- Right-hand wall of a funnel that leads crumpled paper from a chute's neck up into a slot in a plate.
- Datum: centre of the slot, on the plate's underside.
- The slot's right edge is 82 mm from the datum. It runs 34 mm to the front and to the rear, and is rounded by 6 mm at the plate's underside.
- Two M4 screws come down through the plate, 97 mm to the right, 13 mm in front of and behind the centre.
- The neck's top is 21 mm below the plate. Inside, its right wall is about 139 mm from centre at the front and its back wall 28 mm behind centre; a corner of about 58 mm radius joins them.
- Paper slides up at 0.3 m/s and must not catch on the slot's edge.
- 400 a year.

The guide only steers paper, so 1.5 mm steel sheet is enough, laser-cut, folded twice and zinc-plated. A 25 mm tab lies flat under the plate and takes both screws through 4.5 mm holes.

From the tab the wall drops 18 mm with its inner face 80.5 mm from centre. That is 1.5 mm inside the slot's edge, so the paper passes the edge without touching it wherever the guide stands before it, 25 mm to each side of the slot's centre. About 9 mm of edge stays uncovered at each end; there the edge's 6 mm round lets the paper slide in. Then the wall flares outward at 40 degrees, and its lower end comes to about 133 mm from centre, inside the neck's wall.

The flare widens toward the front, from 25 to 65 mm ahead of the slot's centre, to catch the paper's turned-in edge. At the rear the neck's round corner closes in, so I cut the rear edge back in two slants to follow it. A plain rectangle would hit the corner.

CAD program (OpenSCAD, mm):

```openscad
/*
Right guide.

The origin is on the plate's underside, 81.25 mm to the right of the slot's centre,
in the middle of the wall's thickness; x runs to the front, y to the right and z up.
*/

$fn = 96;
eps = 0.01;

SIDES = [1, -1];
CLEAR = 4.5;  // M4

THIN = 1.5;
PATH_HALF = 82;
TAB_AT = [97, 13];
FUNNEL_IN = 1.5;
FUNNEL_KNEE = 18;
FUNNEL_ANGLE = 40;
FUNNEL_L = 75;
FUNNEL_TAB = 25;
FUNNEL_X = PATH_HALF - FUNNEL_IN + THIN / 2;

function polar(radius, angle) = radius * [cos(angle), sin(angle)];

function arc(centre, radius, from, to) =
    let (steps = ceil($fn * abs(to - from) / 360))
    [for (i = [0:steps]) centre + polar(radius, from + (to - from) * i / steps)];

outline = [[25, 0], [65, 55], [65, FUNNEL_L], [20, FUNNEL_L], [-13, 40], [-25, 0]];
screw = [TAB_AT[1], TAB_AT[0] - FUNNEL_X];

half = THIN / 2;
end = polar(6, FUNNEL_ANGLE - 90) - [0, FUNNEL_KNEE];
across = polar(half, FUNNEL_ANGLE);

// Centres of the two bends, in y and z
bend_y = 2 * THIN - half;
tab_bend = [bend_y, -2 * THIN];
knee_bend = [bend_y, -FUNNEL_KNEE + bend_y * tan(FUNNEL_ANGLE / 2)];

// The folded strip: tab, web and the start of the funnel
module strip() {
    rotate([90, 0, 90])
        linear_extrude(2 * outline[0][0], center = true)
            polygon(concat(
                [[FUNNEL_TAB, 0]],
                // outside of the bends
                arc(tab_bend, 2 * THIN, 90, 180),
                arc(knee_bend, 2 * THIN, 180, 180 + FUNNEL_ANGLE),
                [end - across, end + across],
                // inside of the bends
                arc(knee_bend, THIN, 180 + FUNNEL_ANGLE, 180),
                arc(tab_bend, THIN, 180, 90),
                [[FUNNEL_TAB, -THIN]]
            ));
}

module funnel() {
    translate([0, end[0], end[1]])
        rotate([FUNNEL_ANGLE - 90, 0, 0])
            linear_extrude(THIN, center = true)
                // runs into the strip by eps
                polygon(concat(outline, [
                    outline[5] - [0, eps],
                    outline[0] - [0, eps]
                ]));
}

module holes() {
    for (s = SIDES)
        translate([s * screw[0], screw[1], -2 * THIN])
            cylinder(d = CLEAR, h = 2 * THIN + eps);
}

difference() {
    union() {
        strip();
        funnel();
    }
    holes();
}
```
